A robot arm's base has a Ø57 mm servo actuator standing upright between two uprights. This plate ties their tops together. Datum: the centre of the actuator's upper face, z = 0.

- Actuator: six M3 threads, 5.5 mm deep, on a 50 mm circle at 30°, 90°, 150° and so on from X. Its Ø35 output flange turns in the middle.
- Uprights: tops at z = 0, 32.5 mm wide in X, outer faces at y = ±31.5. M3 threads at (±13.4, ±27.8).
- A fork turns above the whole plate, with its underside at z = 5.
- The arm tilts the actuator with up to 27 N m, in any direction.
- Dry indoor use, 400 a year.

The fork above sets the height. The plate is 4.5 mm thick, which leaves 0.5 mm of air, and every screw head sinks 3 mm into it, with 1.5 mm of metal under the head.

It is milled from 6061-T6 plate in two set-ups. The outline is a Ø58 disc joined to a 32.5 × 63 mm bar that covers the uprights. A Ø36 bore clears the turning flange by 0.5 mm all round.

Four of the actuator's screws sit close to the disc's edge. Closed counterbores would leave a 1 mm rim there, so their seats are notches open to the outside. The other two lie within the bar and get plain Ø6 counterbores. The upright screws sit in open corner pockets.

If the four upright screws carried the whole 27 N m across their short spacing, each would see 27 / (2 × 0.0268) = 500 N, which is light work for an M3.

The model, in CadQuery:

```python
"""Base top plate."""

from math import cos, radians, sin
import cadquery as cq

CLEAR = 3.4
HEAD_BORE = 6
HEAD_H = 3
NOTCH_W = 6.6
FRONT_PCD = 50
FLANGE_ROOM = 36
FOOT = 63
RING_T = 4.5
UPRIGHT_W = 32.5
POST_X = 13.4
POST_Y = 27.8
POSTS = [(x, y) for x in (-POST_X, POST_X) for y in (-POST_Y, POST_Y)]
YOKE_R = 29
NOTCH_ANGLES = (30, 150, 210, 330)


def polar(r, angle):
    return r * cos(radians(angle)), r * sin(radians(angle))


def head_notch(angle):
    """The seat of a screw on an actuator's front circle, open to the rim."""
    return (
        cq.Workplane("XY", origin=(0, 0, RING_T - HEAD_H))
        .center(*polar(FRONT_PCD / 2 + 5, angle))
        .slot2D(10 + NOTCH_W, NOTCH_W, angle)
        .extrude(HEAD_H)
    )


plate = (
    cq.Workplane("XY")
    .circle(YOKE_R)
    .extrude(RING_T)
    .union(cq.Workplane("XY").rect(UPRIGHT_W, FOOT).extrude(RING_T))
    .edges("|Z")
    .filter(lambda e: abs(e.Center().y) > 1)
    .fillet(2)
    .cut(cq.Workplane("XY").circle(FLANGE_ROOM / 2).extrude(RING_T))
)

for angle in NOTCH_ANGLES:
    plate = plate.cut(head_notch(angle))

post_seats = (
    cq.Workplane("XY", origin=(0, 0, RING_T - HEAD_H))
    .rarray(2 * POST_X + 5.4, 2 * POST_Y + 5.4, 2, 2)
    .rect(12, 12)
    .extrude(HEAD_H)
    .edges("|Z")
    .fillet(NOTCH_W / 2)
)
plate = plate.cut(post_seats)

result = (
    plate.copyWorkplane(cq.Workplane("XY", origin=(0, 0, RING_T)))
    .pushPoints([polar(FRONT_PCD / 2, a) for a in NOTCH_ANGLES] + POSTS)
    .hole(CLEAR)
    .pushPoints([(0, FRONT_PCD / 2), (0, -FRONT_PCD / 2)])
    .cboreHole(CLEAR, HEAD_BORE, HEAD_H)
)
```
